On the underside of a window cleaning robot, a small opening gives access to the programming pads of a circuit board. This cap closes it. Datum: the opening's centre, with heights from the glass.

- Floor: ABS, from 3.5 to 5.5 mm. A recess in its underside is 27.4 x 13 mm and 1 mm deep, and in it is a hole of 16 x 7 mm with R2 corners.
- The circuit board lies at 11.2 mm.
- Must stay at least 2 mm off the glass.
- The space below is held 2.8 kPa under the pressure inside, so the cap is pushed outward and must not leak.
- Opened by hand, without tools, and put back many times.
- Splashed with water and household cleaner.
- One for each robot, 50,000 a year.

The pressure pushes the cap out with only 2.8 kPa x 16 x 7 mm = 0.3 N, so a soft plug with a barb holds it. Silicone seals without a separate ring, stands the cleaner and can be pulled out again and again.

The plate is 27 x 12.6 mm and 1 mm thick, flush in its recess. The plug is 0.15 mm larger than the hole on each side, which makes the seal. Behind the floor a barb stands out 0.45 mm a side, then narrows at 22 degrees to lead the cap in. The plug is hollow, with walls of about 1.4 mm, so that the barb can fold inward. It ends 4 mm below the circuit board.

A fingernail needs something to catch, so a ridge 9 mm long stands 0.6 mm out at one end. It is still 2.9 mm off the glass.

It is pressed in a mould that parts at the plate's outer face; the barb strips out because the silicone gives.

The part in FreeCAD (millimetres):

```python
"""Service cap. Shuts the opening over the programming pads."""

import math

import FreeCAD as App
import Part
from FreeCAD import Vector

FLOOR_Z = 3.5
FLOOR_TOP = 5.5
SERVICE_W, SERVICE_L, SERVICE_HOLE = 27, 12.6, (16, 7)


def outline(w, l, r, z, at):
    """A closed rectangle, w by l at height z, with corner radius r."""
    x, y = at
    dx, dy = w / 2 - r, l / 2 - r
    centres = [(x + dx, y + dy), (x - dx, y + dy), (x - dx, y - dy), (x + dx, y - dy)]
    arcs = [
        Part.makeCircle(r, Vector(cx, cy, z), Vector(0, 0, 1), 90 * i, 90 * (i + 1))
        for i, (cx, cy) in enumerate(centres)
    ]
    edges = []
    for i, arc in enumerate(arcs):
        following = arcs[(i + 1) % 4]
        edges += [arc, Part.makeLine(arc.Vertexes[-1].Point, following.Vertexes[0].Point)]
    return Part.Wire(edges)


def slab(w, l, z0, z1, r, at=(0, 0), draft=0):
    """A block, w by l at z0, with corner radius r, that narrows toward z1 by the draft."""
    base = outline(w, l, r, z0, at)
    if not draft:
        return Part.Face(base).extrude(Vector(0, 0, z1 - z0))
    inset = (z1 - z0) * math.tan(math.radians(draft))
    top = outline(w - 2 * inset, l - 2 * inset, r - inset, z1, at)
    return Part.makeLoft([base, top], True, True)


w, l = SERVICE_HOLE
cap = slab(SERVICE_W, SERVICE_L, FLOOR_Z, FLOOR_Z + 1, r=1.5)
cap = cap.fuse(slab(2.4, 9, FLOOR_Z - 0.6, FLOOR_Z, r=0.6, at=(SERVICE_W / 2 - 1.4, 0)))  # nail catch
cap = cap.fuse(slab(w + 0.3, l + 0.3, FLOOR_Z + 1, FLOOR_TOP, r=2.15))
cap = cap.fuse(slab(w + 0.9, l + 0.9, FLOOR_TOP, FLOOR_TOP + 1.6, r=2.45, draft=22))  # barb behind the floor
cap = cap.cut(slab(w - 2.4, l - 2.4, FLOOR_Z + 1, FLOOR_TOP + 2, r=1))

result = cap.removeSplitter()
Part.show(result)
```
